- Holds an optical encoder's bearings, lamp and circuit board in line.
- Datum: the board's underside, z = 0; z runs toward the motor. Angles run anticlockwise, seen from the board's side.
- Board: 46 across; M2 screws at radius 20.3, at 75°, 195° and 315°; 2 mm dowels at 100° and 280°, which set its receiver.
- Code disc: 34 across, z 1.6 to 2.6, on a sleeve with a 20 mm flange down to z 4.1.
- Two bearings, 10 x 19 x 5, z 4.6 to 15.1, bonded in; 25 N preload.
- Lamp: rim 5.3, height 4, leads toward the motor; at radius 14.6, 240°, its top 1.5 mm from the disc.
- Flexure: at z 12.6, M2 screws at radius 17.5, at 90° and 270°.
- The bearing end passes a 24.6 mm bore; elsewhere radius 24 is free down to z 11. There the heads of the flexure's other two screws begin, 4 across, at radius 17.5, 0° and 180°; the case may move 1.2 mm toward them.
- Up to 116 °C; 8,000 a year.

Disc, lamp and receiver only agree if all are placed from the bearings. So the bearing bore is finished first, and dowel holes, lamp seat and threads are then machined from it. The rest is an A380 casting: a cup 46 mm across and 9.6 mm high with a 2 mm floor.

A 23 mm boss runs through the floor and holds both bearings in one 19.02 mm bore, which leaves 0.01 mm all round for adhesive. A lip 1 mm wide stops the first bearing, so glue alone does not place it. Bearings of this length fit because the boss reaches 7 mm out in front, through the neighbour's bore.

Five posts inside carry screws and dowels and clear the code disc by 1 mm. Two pads, 3 mm high, take the flexure; their threads go on through the floor, since a pad alone is short for M2. The lamp sits in a recess 0.5 mm deep, with a 3.8 mm hole for its leads.

The model, in CadQuery:

```python
"""Encoder case.

Here z = 0 is the floor's motor side and z runs toward the board: the brief's z is 9.6 minus this one. Angles are the brief's.
"""

import math
import cadquery as cq

SLIP = 0.04
PITCH = {2: 0.4, 3: 0.5, 4: 0.7, 5: 0.8, 6: 1}
DRILL_POINT = 140
ENCODER_D = 46
PAD_D = 5.4
FLEXURE_CIRCLE = 35
CASE_PAD_H = 3  # the case may move 1.2 along the shaft; heat and tolerances take 0.5
CASE_WALL, CASE_H, CASE_BOSS_D, CASE_LIP = 2, 9.6, 23, 1
ENCODER_BEARING, ENCODER_BEARING_FROM = (10, 19, 5), -5.5  # two 6800
PRELOAD_GAP = 0.5  # between the two, so that their inner rings can be drawn together
ENCODER_PAIR_L = 2 * ENCODER_BEARING[2] + PRELOAD_GAP
TRACK_R = 14.6
OPTIC_ANGLE = 240
EMITTER_HOLE = 3.8
EMITTER_SEAT, EMITTER_SINK = 5.35, 0.5
DOWEL_D = 2
DOWEL_IN = 4
DOWEL_ANGLES = (100, 280)
BOARD_CIRCLE = 40.6
BOARD_ANGLES = range(75, 360, 120)


def polar(radius, angle):
    return radius * math.cos(math.radians(angle)), radius * math.sin(math.radians(angle))


def lean(length, angle):
    return length * math.tan(math.radians(angle))


def section(points):
    """Half a section through the axis, from (radius, z) or (radius, z, corner radius)."""
    sketch = cq.Sketch().polygon([p[:2] for p in (*points, points[0])])
    for x, y, radius in (p for p in points if len(p) == 3):
        corner = cq.selectors.NearestToPointSelector((x, y, 0))
        sketch = sketch.vertices(corner).fillet(radius).reset()
    return cq.Workplane("XZ").placeSketch(sketch)


def turned(points):
    """The section's solid of revolution about z."""
    return section(points).revolve(360, (0, 0, 0), (0, 1, 0))


def placed(shape, points, z=0):
    """Copies of a shape at points of the plane at z."""
    return (
        cq.Workplane("XY", origin=(0, 0, z))
        .pushPoints(points)
        .eachpoint(lambda loc: shape.moved(loc), useLocalCoordinates=True)
    )


def drill_depth(d, thread):
    return thread + 2 * PITCH[d]


def drilled(d, depth):
    """A blind hole along -z, with the drill's point."""
    return turned([(0, 0), (d / 2, 0), (d / 2, -depth), (0, -depth - lean(d / 2, 90 - DRILL_POINT / 2))])


def tapped(d, thread):
    """A blind tapped hole along -z."""
    core, depth = (d - PITCH[d]) / 2, drill_depth(d, thread)
    return turned([(0, 0), (d / 2, 0), (d / 2, -thread), (core, -thread), (core, -depth),
                   (0, -depth - lean(core, 90 - DRILL_POINT / 2))])


CASE_BOSS_TO, CASE_SEAT_R = ENCODER_BEARING_FROM + ENCODER_PAIR_L, (ENCODER_BEARING[1] + SLIP / 2) / 2  # the outer rings are bonded in
CASE_BORE = [(CASE_SEAT_R + 0.3, CASE_BOSS_TO), (CASE_SEAT_R, CASE_BOSS_TO - 0.3), (CASE_SEAT_R, ENCODER_BEARING_FROM), (CASE_SEAT_R - CASE_LIP, ENCODER_BEARING_FROM), (CASE_SEAT_R - CASE_LIP, ENCODER_BEARING_FROM - 1.5)]
BOARD_THREAD = 5

BOARD_POINTS = [polar(BOARD_CIRCLE / 2, a) for a in BOARD_ANGLES]
DOWEL_POINTS = [polar(BOARD_CIRCLE / 2, a) for a in DOWEL_ANGLES]
PAD_POINTS = [(0, FLEXURE_CIRCLE / 2), (0, -FLEXURE_CIRCLE / 2)]


def encoder_case_casting():
    r, boss, seat, front = ENCODER_D / 2, CASE_BOSS_D / 2, ENCODER_BEARING[1] / 2 - 0.4, CASE_BORE[-1][1]
    body = turned([(seat - CASE_LIP - 0.1, front), (boss - 0.1, front), (boss + 0.2, 0, 0.8), (r, 0), (r - 0.25, CASE_H), (r - CASE_WALL, CASE_H), (r - CASE_WALL - 0.4, CASE_WALL, 0.8), (boss + 0.2, CASE_WALL), (boss, CASE_BOSS_TO),
                   (seat + 0.15, CASE_BOSS_TO), (seat - 0.15, ENCODER_BEARING_FROM + 0.4), (seat - CASE_LIP, ENCODER_BEARING_FROM + 0.4)])
    post = cq.Solid.makeCone(2.5, 2.2, CASE_H - CASE_WALL)
    pad = cq.Solid.makeCone(PAD_D / 2 - 0.2, PAD_D / 2, CASE_PAD_H)
    return (
        body
        .union(placed(post, BOARD_POINTS + DOWEL_POINTS, CASE_WALL))
        .union(placed(pad, PAD_POINTS, -CASE_PAD_H))
    )


result = (
    encoder_case_casting()
    .cut(turned([(0, CASE_BOSS_TO), *CASE_BORE, (0, CASE_BORE[-1][1])]))
    .cut(placed(tapped(2, BOARD_THREAD).val(), BOARD_POINTS, CASE_H))
    .cut(placed(drilled(DOWEL_D, DOWEL_IN + 1).val(), DOWEL_POINTS, CASE_H))
    .copyWorkplane(cq.Workplane("XY", origin=(0, 0, CASE_WALL)))
    .pushPoints(PAD_POINTS)
    .hole(2, CASE_WALL + CASE_PAD_H + 1)
    .pushPoints([polar(TRACK_R, OPTIC_ANGLE)])
    .cboreHole(EMITTER_HOLE, EMITTER_SEAT, EMITTER_SINK, CASE_WALL + 1)
)
```
